Cover for the front of a robot's column at shoulder height, above the chest cover.

- Datum: column's middle at the height of the shoulder axes, on the face of an aluminium plate; forward is positive.
- Chest cover, below: its top edge is at −20 across the middle 104 mm, then rises to +3 at 160 each side. Along that edge its front stands about 44 forward in the middle and 39 at the sides. Its sides are 340 apart at their rear edge, 35 behind the plate face, with 3° of draft.
- Fastening blocks, 16 deep and 30 high, lie on the plate at +50, against the cover's sides; they are screwed from behind.
- A top plate lies at +92, its front edge 27 behind the face.
- The head comes down to +115.
- Hands may lean on it; lamps shine on it.
- 24 a year.

The cover continues the chest's surface upward and closes the top, so it takes the chest's width and draft: 340 at the rim, 3° on the sides. It is vacuum formed in 2.5 mm ASA on a tool that pulls forward. ASA bears the lamps' light better than ABS, though UV-C yellows it and makes its surface brittle in time. As hands may lean on it, the cover is looked over every year, and renewed once fine cracks show. One simple tool is enough for 24 a year.

The front leans back from 40 forward at the seam to 16 forward at the top. That lies about 4 behind the chest's front at the seam, and still leaves about 4 in front of the blocks. The top wall turns back at +96 and rises slightly to the rim, over the top plate and well under the head.

The lower edge is routed after forming. It follows the chest's edge with a 1 mm gap, low in the middle and higher at the sides, so the two covers never rub. No screw shows: the blocks are bonded inside the flanks.

The part in CadQuery (millimetres):

```python
"""Yoke.

Drawn from the floor under the column's middle, with z up and forward along -y: the plate's face lies at y = -97, the shoulder axes at z = 1315."""

import math
import cadquery as cq

WALL = 2.5  # vacuum-formed covers; all are ASA, which bears the lamps' light better than ABS
DRAFT = 3
LEAN = math.tan(math.radians(DRAFT))
PAST = 45  # a skin runs on this far past its trim line
REACH = 3000
PANEL_RIM_Y = -62
CHEST_X = 170
SEAM = ((52, 1295), (160, 1318))  # between chest and yoke
YOKE_TOP, YOKE_CHIN = (-113, 1411), (-137, 1296)


def both(*half):
    """An outline that is symmetric about its second axis, from its right half."""
    return [*half, *((-x, y) for x, y in reversed(half))]


def prism(plane, corners, inset):
    """An outline, shrunk by inset and extruded both ways."""
    outline = cq.Workplane(plane).polyline(corners).close()
    if inset:
        outline = outline.offset2D(-inset, "intersection")
    return outline.extrude(REACH, both=True)


def yoke_skin(inset):
    """The yoke's front between drafted sides, with round edges. inset shrinks it all round."""
    rim, front = PANEL_RIM_Y + PAST, -250
    (top_y, top), (chin_y, chin) = YOKE_TOP, YOKE_CHIN
    low = chin - 20
    low_y = top_y + (chin_y - top_y) * (low - top) / (chin - top)
    plan = both(
        (CHEST_X + LEAN * PAST, rim),
        (CHEST_X + LEAN * (front - PANEL_RIM_Y), front),
    )
    side = [(rim, top + LEAN * (rim - top_y)), YOKE_TOP, (low_y, low), (rim, low)]
    return (
        prism("XY", plan, inset)
        .intersect(prism("YZ", side, inset))
        .edges("not (>Y or <Z)")
        .fillet(8 - inset)
    )


# A cover: its skin, hollowed to one wall and trimmed.
behind = (
    cq.Workplane("XZ", origin=(0, PANEL_RIM_Y, YOKE_CHIN[1]))
    .rect(3 * CHEST_X, 400)
    .extrude(-2 * PAST)
)
cover = yoke_skin(0).cut(yoke_skin(WALL)).cut(behind)

YOKE_SEAM = both(*((x, z + 1) for x, z in ((CHEST_X + 20, SEAM[1][1]), *SEAM[::-1])))

under = (
    cq.Workplane("XZ")
    .polyline([*YOKE_SEAM, *((x, YOKE_CHIN[1] - 60) for x in (-CHEST_X - 20, CHEST_X + 20))])
    .close()
    .extrude(300)
    .edges("|Y")
    .fillet(9)
)

result = cover.cut(under)
```
